We need 2,400 a year of a small part that gives a leg joint its M12 thread. It is used in two places, and one design must serve both: welded into a 22.6 mm hole in a 3 mm stainless plate, and welded into the end of a stainless tube, 25 mm outside and 22.6 mm inside.

Take the face that looks down as the datum. From below it receives either a levelling foot's M12 × 1.75 stud, which runs right through and up to 74 mm beyond the datum, or a rod end with a 25 mm shoulder and a 17 mm long M12 stud, whose first 4 mm from the shoulder are relieved to 9.4 mm diameter. That shoulder is tightened against the datum face to 20 N m and must sit square, or the leg leans. Each leg carries up to 350 N. The joint gets wet and is wiped with detergent.

Both hosts have a 22.6 mm hole, so one stepped bush fits both. The spigot is 22.4 mm and slides in with 0.2 mm of play. The collar is 25 mm, flush with the tube and wide enough to seat the rod's shoulder fully.

I turn it from stainless 304 bar, which welds to both hosts and doesn't rust in the wet. The lower face is faced and the thread tapped in one chucking, so the shoulder pulls up square to the thread.

The collar is 5 mm high, which keeps the weld away from the seating face. The spigot adds 12 mm. Together they give 17 mm of thread, about 1.4 diameters, to the foot's stud. The rod's stud is as long, but behind its relief it has only 13 mm of thread, about 10 mm of it at full depth, or 0.9 diameters. That is still enough: its heaviest load isn't the leg's 350 N but the pull of tightening, about 20 / (0.2 × 0.012) = 8,300 N. Over a shear area of about π × 10.9 × 10 / 2 = 170 mm² this makes some 50 MPa, and 304 yields in shear at about 120 MPa. The thread goes right through because the foot's stud has to pass. Both ends have 0.5 mm chamfers.

CAD program (build123d, mm):

```python
"""Threaded insert. M12; welded into the plate, and into the lower end of the tube."""

from build123d import *

ROD_D = 25
COLLAR_H, SPIGOT_D, SPIGOT_L = 5, 22.4, 12  # of the inserts
EDGE = 0.5
UP = (Align.CENTER, Align.CENTER, Align.MIN)

with BuildPart() as insert:
    Cylinder(ROD_D / 2, COLLAR_H, align=UP)
    Cylinder(SPIGOT_D / 2, COLLAR_H + SPIGOT_L, align=UP)
    Hole(12 / 2)
    ends = insert.edges().filter_by(GeomType.CIRCLE).group_by(Axis.Z)
    chamfer(ends[0] + ends[-1], EDGE)

result = insert.part
```
